Stagehands, often in gloves and rain, lock the tilt of a light with two of these, one on each side (8,000 a year). Each must be tightened by hand to 2 N m. Taking the outer face of the hanger arm as datum, the knob presses on a 1.6 mm thick M8 washer, and its thread enters the head's M8 hole, which starts 6 mm below the face and opens 14 mm further in, with 4 mm of free space behind it. The head of the pivot screw, 13 mm across, stands 11.9 mm above the face with its centre 23.5 mm away, and the knob must turn freely over it. Nothing may stand more than 40 mm above the face.

Two newton metres on a 46 mm knob needs about 43 N from finger and thumb on opposite sides. Six lobes, with hollows 5 mm deep, keep the grip when wet.

The grip overlaps the pivot screw, so a tapered hub lifts it. The grip's underside is 14.5 mm above the arm, 2.6 mm over the screw head. The top is at 28 mm.

The body is glass-filled nylon, PA6-GF30, moulded round a stainless M8 x 40 hexagon bolt. The bolt's hexagon carries the torque, with about 2 mm or more of plastic round its corners and 3.2 mm over its top. The thread reaches 14.5 mm into the head, so it fills the whole hole and can't bottom before the knob clamps.

The grip is cored from behind to a 3 mm top, which avoids a thick section that would sink.

The model, in FreeCAD:

```python
"""Knob. About its stud, with z = 0 on the washer."""

import math

import FreeCAD as App
import Part
from FreeCAD import Vector

WALL = 3
YOKE_X = 128
YOKE_T = 3
KNOB_R = 23
KNOB_GRIP = 13.5
KNOB_TOP = 159
WASHER_T = 1.6
STUD_L = 40
STUD_X = KNOB_TOP - 8.5
KNOB_X = YOKE_X + YOKE_T + WASHER_T


def make_stud():
    radius = 6.5 / math.cos(math.pi / 6)
    corners = [
        Vector(radius * math.cos(i * math.pi / 3), radius * math.sin(i * math.pi / 3), 0)
        for i in range(6)
    ]
    head = Part.Face(Part.makePolygon(corners + corners[:1])).extrude(Vector(0, 0, 5.3))
    return head.fuse(Part.makeCylinder(8 / 2, STUD_L, Vector(0, 0, -STUD_L)))


def make_outline(notch_r, fillet_r):
    """The star's outline: a circle with six round notches, its corners filleted."""
    notch = Vector(KNOB_R + 8, 0, 0)

    # The fillet touches the circle from inside and the notch from outside
    to_fillet = KNOB_R - fillet_r
    angle = math.acos(
        (to_fillet**2 + notch.x**2 - (notch_r + fillet_r) ** 2) / (2 * to_fillet * notch.x)
    )
    outward = Vector(math.cos(angle), math.sin(angle), 0)
    center = outward * to_fillet
    inward = (notch - center) * (1 / (notch_r + fillet_r))
    middle = outward + inward
    middle.normalize()

    tip = outward * KNOB_R
    fillet_mid = center + middle * fillet_r
    notch_end = center + inward * fillet_r
    notch_start = Vector(notch_end.x, -notch_end.y, 0)

    def across(p):
        """The point mirrored over the middle of the lobe, at 30 degrees."""
        c, s = math.cos(math.pi / 3), math.sin(math.pi / 3)
        return Vector(c * p.x + s * p.y, s * p.x - c * p.y, 0)

    lobe_mid = Vector(KNOB_R * math.cos(math.pi / 6), KNOB_R * math.sin(math.pi / 6), 0)
    edges = [
        Part.Arc(notch_start, Vector(notch.x - notch_r, 0, 0), notch_end).toShape(),
        Part.Arc(notch_end, fillet_mid, tip).toShape(),
        Part.Arc(tip, lobe_mid, across(tip)).toShape(),
        Part.Arc(across(tip), across(fillet_mid), across(notch_end)).toShape(),
    ]
    return Part.Wire(
        [edge.rotated(Vector(0, 0, 0), Vector(0, 0, 1), 60 * i) for i in range(6) for edge in edges]
    )


def star_loft(*sections):
    """The star lofted through sections of (z, size)."""
    wires = [outline.scaled(size).translated(Vector(0, 0, z)) for z, size in sections]
    return Part.makeLoft(wires, True)


top = KNOB_TOP - KNOB_X
outline = make_outline(13, 4)

boss = Part.makeCone(15.5 / 2, 20.5 / 2, top - WALL)

knob = star_loft((top - KNOB_GRIP, 1), (top, 0.98))
top_face = max(knob.Faces, key=lambda face: face.CenterOfMass.z)

result = (
    knob.makeFillet(1.2, top_face.Edges)
    .cut(star_loft((top - KNOB_GRIP, 0.88), (top - WALL, 0.86)))
    .fuse(boss)
    .cut(make_stud().translated(Vector(0, 0, STUD_X - KNOB_X)))
)
Part.show(result)
```
